A micro servo's output member must take 0.088 N m at stall from an acetal pinion and hand it to a push-on horn with a 20-tooth socket, 3.9 mm across, and a 1.5 mm tapping screw. Heights are from its underside: the pinion (9 teeth, module 0.3, shift 0.1, 25 degrees) stands 4.3 mm away, reaches to 3.75 mm and is to be geared down 2.22:1; a bush of 4.1 mm bore spans 5.1 to 6.5 mm, and the housing ends at 7.2. From below comes a 1.0 mm sensor shaft, up to 5.1 mm, with a flat on its +X side at mid-travel, 0.25 mm off its axis from 2.3 mm up, which must turn without play; a gear 3.05 mm across supports the underside. Travel ends 90 degrees either side of neutral at two housing ribs, each 20 degrees wide, centred 62 degrees either side of +X, 2.55 mm inner radius, from 3.95 mm up, in a 6.8 mm bore; 300,000 a year.

Teeth, stop, bearing and spline share one axis and one torque, so they are one acetal moulding, 10 mm high, with no joint to slip. The wheel has 20 teeth over 3.75 mm, because stall puts 0.088 / 0.00297 = 30 N on them.

Above it a 4.9 mm collar runs against the bush with 0.04 mm of end play, and a 4.0 mm journal goes through. A lug beside the collar, 36 degrees wide and 3.2 mm in radius, meets the ribs over 0.7 mm²: 44 MPa at stall.

The spline is 2.7 mm long and bevelled for the horn, with a 1.2 mm pilot 3.6 deep. It ends 1.1 mm above the sensor's socket. That socket starts round, then a ramp finds the flat, and the last part is 0.02 mm tight, so the sensor follows without play.

The underside has a ring 0.25 mm deep that sinks the gates, with deeper pockets between them to thin the thick middle.

The part in FreeCAD (millimetres):

```python
"""Output gear."""

import FreeCAD as App
import Part
from FreeCAD import Vector
from math import acos, cos, pi, radians, sin, tan

WALL = 0.7
PLAY, END_PLAY = 0.05, 0.04  # between pieces that locate each other, and at each thrust face
LEAD_IN, BORE_LEAD_IN = 0.2, 0.1  # at seats and rims, and at holes for pins
TOWER_TOP_Z = 24.5
LUG_ANGLE = 36
LUG_R = 3.2
BUSH_H = 1.4
TOWER_CEILING_Z = TOWER_TOP_Z - WALL
BUSH_Z = TOWER_CEILING_Z - BUSH_H
MOTOR_Z = 12.0
PRESSURE_ANGLE = 25
ROOT_BLEND, BACKLASH = 0.3, 0.06  # in modules; each tooth is thinned by the last
OUTPUT_WHEEL = (20, 0.3, -0.25, 0.95, 1.15)  # count, module, shift, addendum, dedendum
FACE_2, FACE_3, FACE_1, FACE_4, OUTPUT_FACE = 0.8, 0.95, 0.6, 1.95, 3.75
WHEEL_GAP = 0.2  # end play brings two wheels 3 x END_PLAY closer at most, and their bores let the rims tilt by 0.07
GEAR_2_Z = MOTOR_Z + WHEEL_GAP
GEAR_3_Z = GEAR_2_Z + FACE_2 + WHEEL_GAP
WHEEL_1_Z = GEAR_3_Z + FACE_3 + WHEEL_GAP
GEAR_4_Z = WHEEL_1_Z + FACE_1 + WHEEL_GAP
OUTPUT_Z = GEAR_4_Z + FACE_4 + WHEEL_GAP
GATE_ANGLES = (0, 120, 240)
GATE_WELL_DEPTH = 0.25
SEAT_PLAY = 0.01
SPLINE_TEETH, SPLINE_D, SPLINE_ROOT_D, SPLINE_Z, SPLINE_TOP_Z = 20, 3.9, 3.55, 24.6, 27.3
JOURNAL_D, COLLAR_D, HORN_HOLE_D, HORN_HOLE_DEPTH = 4.0, 4.9, 1.2, 3.6
RECESS_D, RECESS_HUB_D, POCKET_ANGLE, POCKET_DEPTH = 4.2, 2.4, 70, 0.8
KEY_PRESS, KEY_RAMP = 0.02, 0.5  # of the socket on the potentiometer's flat, and the length of its lead-in
POT_SHAFT_D, POT_SHAFT_TOP_Z, POT_KEY, POT_KEY_Z = 1.0, 22.4, 0.25, 19.6


def polar(r, angle, z=0):
    return Vector(r * cos(angle), r * sin(angle), z)


def tip_d(teeth):
    count, module, shift, addendum, dedendum = teeth
    return module * (count + 2 * (addendum + shift))


def disc(d, z, h):
    return Part.makeCylinder(d / 2, h, Vector(0, 0, z))


def polygon(points):
    return Part.Face(Part.makePolygon(points + points[:1]))


def toothed(teeth):
    """Involute spur outline, with a tooth on +X."""
    count, module, shift, addendum, dedendum = teeth
    alpha = radians(PRESSURE_ANGLE)
    base_r, tip_r = module * count / 2 * cos(alpha), tip_d(teeth) / 2
    root_r = tip_r - (addendum + dedendum) * module
    foot_r = max(base_r, root_r + ROOT_BLEND * module)
    flank_r = (foot_r, foot_r + 0.4 * (tip_r - foot_r), tip_r)

    def half_tooth(r):
        roll = acos(base_r / r)
        return (pi / 2 + 2 * shift * tan(alpha) - BACKLASH) / count + tan(alpha) - alpha - tan(roll) + roll

    foot, tip, pitch = half_tooth(foot_r), half_tooth(tip_r), 2 * pi / count
    arcs = (
        [(r, -half_tooth(r)) for r in flank_r],
        [(tip_r, -tip), (tip_r, 0), (tip_r, tip)],
        [(r, half_tooth(r)) for r in reversed(flank_r)],
        [(foot_r, foot), (root_r, pitch / 2), (foot_r, pitch - foot)],
    )
    edges = [Part.Arc(*[polar(r, a + k * pitch) for r, a in arc]).toShape() for k in range(count) for arc in arcs]
    return Part.Face(Part.Wire(edges))


def sectors(inner_r, outer_r, width, directions, z, h):
    """Pieces of a ring about the origin, each width degrees wide."""
    pieces = []
    for direction in directions:
        angles = [radians(direction + k * width / 2) for k in (-1, 0, 1)]
        inner = [polar(inner_r, a, z) for a in angles]
        outer = [polar(outer_r, a, z) for a in angles]
        wire = Part.Wire([
            Part.Arc(*outer).toShape(),
            Part.LineSegment(outer[2], inner[2]).toShape(),
            Part.Arc(*reversed(inner)).toShape(),
            Part.LineSegment(inner[0], outer[0]).toShape(),
        ])
        pieces.append(Part.Face(wire).extrude(Vector(0, 0, h)))
    return pieces


collar_top, spline_z, height = BUSH_Z - END_PLAY - OUTPUT_Z, SPLINE_Z - OUTPUT_Z, SPLINE_TOP_Z - OUTPUT_Z
pitch, tip_r = 2 * pi / SPLINE_TEETH, tip_d(OUTPUT_WHEEL) / 2
wheel = toothed(OUTPUT_WHEEL).extrude(Vector(0, 0, OUTPUT_FACE))
collar = disc(COLLAR_D, OUTPUT_FACE, collar_top - OUTPUT_FACE)
lug = sectors(JOURNAL_D / 2, LUG_R, LUG_ANGLE, [180], OUTPUT_FACE, collar_top - END_PLAY - OUTPUT_FACE)[0]
journal = disc(JOURNAL_D, collar_top, spline_z - collar_top)

# Spline, with a lead-in for the horn; the teeth have one for their pinion
flank = ((SPLINE_ROOT_D, -0.4), (SPLINE_D, -0.12), (SPLINE_D, 0.12), (SPLINE_ROOT_D, 0.4))
spline = polygon([polar(d / 2, (k + part) * pitch, spline_z) for k in range(SPLINE_TEETH) for d, part in flank])
spline = spline.extrude(Vector(0, 0, height - spline_z))
gear = wheel.multiFuse([collar, lug, journal, spline]).removeSplitter()
for profile in (
    [(SPLINE_D / 2 - 0.12, height), (SPLINE_D / 2 + 0.1, height), (SPLINE_D / 2 + 0.1, height - 0.22)],
    [(tip_r - LEAD_IN, 0), (tip_r + LEAD_IN, 2 * LEAD_IN), (tip_r + LEAD_IN, 0)],
):
    face = polygon([Vector(x, 0, z) for x, z in profile])
    gear = gear.cut(face.revolve(Vector(0, 0, 0), Vector(0, 0, 1), 360))
gear = gear.cut(disc(HORN_HOLE_D, height - HORN_HOLE_DEPTH, HORN_HOLE_DEPTH))
gear = gear.cut(Part.makeCone(HORN_HOLE_D / 2, HORN_HOLE_D / 2 + 0.15, 0.15, Vector(0, 0, height - 0.15)))

# Underside: a ring that sinks the gates, cored deeper between them
gear = gear.cut(disc(RECESS_D, 0, GATE_WELL_DEPTH).cut(disc(RECESS_HUB_D, 0, GATE_WELL_DEPTH)))
directions = [angle + 180 for angle in GATE_ANGLES]
for pocket in sectors(RECESS_HUB_D / 2, RECESS_D / 2, POCKET_ANGLE, directions, 0, POCKET_DEPTH):
    gear = gear.cut(pocket)

# Socket for the potentiometer's shaft: a round pilot, a ramp that finds the flat, and a press fit on it
ramp_z, socket_top = (z + WHEEL_GAP - OUTPUT_Z for z in (POT_KEY_Z, POT_SHAFT_TOP_Z))
pilot_r, sink_r = (POT_SHAFT_D + SEAT_PLAY) / 2, POT_SHAFT_D / 2 + BORE_LEAD_IN
gear = gear.cut(Part.makeCylinder(pilot_r, ramp_z))
gear = gear.cut(Part.makeCone(sink_r, pilot_r, sink_r - pilot_r))
key, mouth = POT_KEY - KEY_PRESS / 2, POT_SHAFT_D / 2 + PLAY
profile = [(-mouth, ramp_z), (mouth, ramp_z), (key, ramp_z + KEY_RAMP), (key, socket_top), (-mouth, socket_top)]
socket = polygon([Vector(x, -mouth, z) for x, z in profile]).extrude(Vector(0, 2 * mouth, 0))
gear = gear.cut(socket.common(disc(POT_SHAFT_D - KEY_PRESS, 0, socket_top)))

result = gear.removeSplitter()
Part.show(result)
```
